A hub is needed to join a gearmotor's output shaft to the flat steel plate that drives a scrubbing brush. The shaft points down, is 14 mm in diameter and 26 mm long below a 20 mm shoulder, and has a key 5 mm wide and 22 mm long that stands up to 9 mm from the axis; an M6 screw in its end, with its head under the drive plate, holds everything on. The drive plate is 3 mm stainless steel with a round middle of 46 mm diameter, and never has to come off the hub; torque is 6 Nm, with peaks of 12 Nm, in water and detergent, and we need 800 hubs yearly.

The plate never comes off, so I weld it on. It is stainless, so the hub is stainless 304 too, turned from bar. It is 27 mm long, 1 mm more than the shaft. The screw therefore draws plate and hub against the shaft's shoulder instead of bottoming on the shaft's end.

An outside diameter of 37 mm leaves a ledge of 4.5 mm on the plate's round middle for the weld. The bore is 14 mm, with a small chamfer at the top that clears the shoulder's corner.

The keyway is broached right through, 5 mm wide and 9.3 mm from the axis, which leaves 0.3 mm over the key and 9.2 mm of wall. A peak of 12 Nm puts about 1,500 N on the key's side. Over 2 × 22 mm that is 34 MPa.

The model, in CadQuery:

```python
"""Brush hub, the way up that it runs. The shaft's shoulder lies at z = -7 and the drive plate's top at z = -34; z = 0 is the gearmotor's mounting face."""

import cadquery as cq

SHAFT_D = 14
SHAFT_KEY = 5
KEYWAY_R = 9.3
BRUSH_HUB_Z = (-34, -7)


def revolved(*profile):
    """Revolves an outline of (radius, z) about the z axis."""
    return cq.Workplane("XZ").polyline(profile).close().revolve(360, (0, 0), (0, 1))


def block(x, y, z):
    """A box between two x, two y and two z."""
    return cq.Workplane("XY").box(x[1] - x[0], y[1] - y[0], z[1] - z[0], centered=False).translate((x[0], y[0], z[0]))


def brush_hub_blank():
    r, (z0, z1) = SHAFT_D / 2, BRUSH_HUB_Z
    return revolved((r, z0), (18.5, z0), (18.5, z1 - 1), (17.5, z1), (r + 0.5, z1), (r, z1 - 0.5))


result = brush_hub_blank().cut(block((0, KEYWAY_R), (-SHAFT_KEY / 2, SHAFT_KEY / 2), BRUSH_HUB_Z))
```
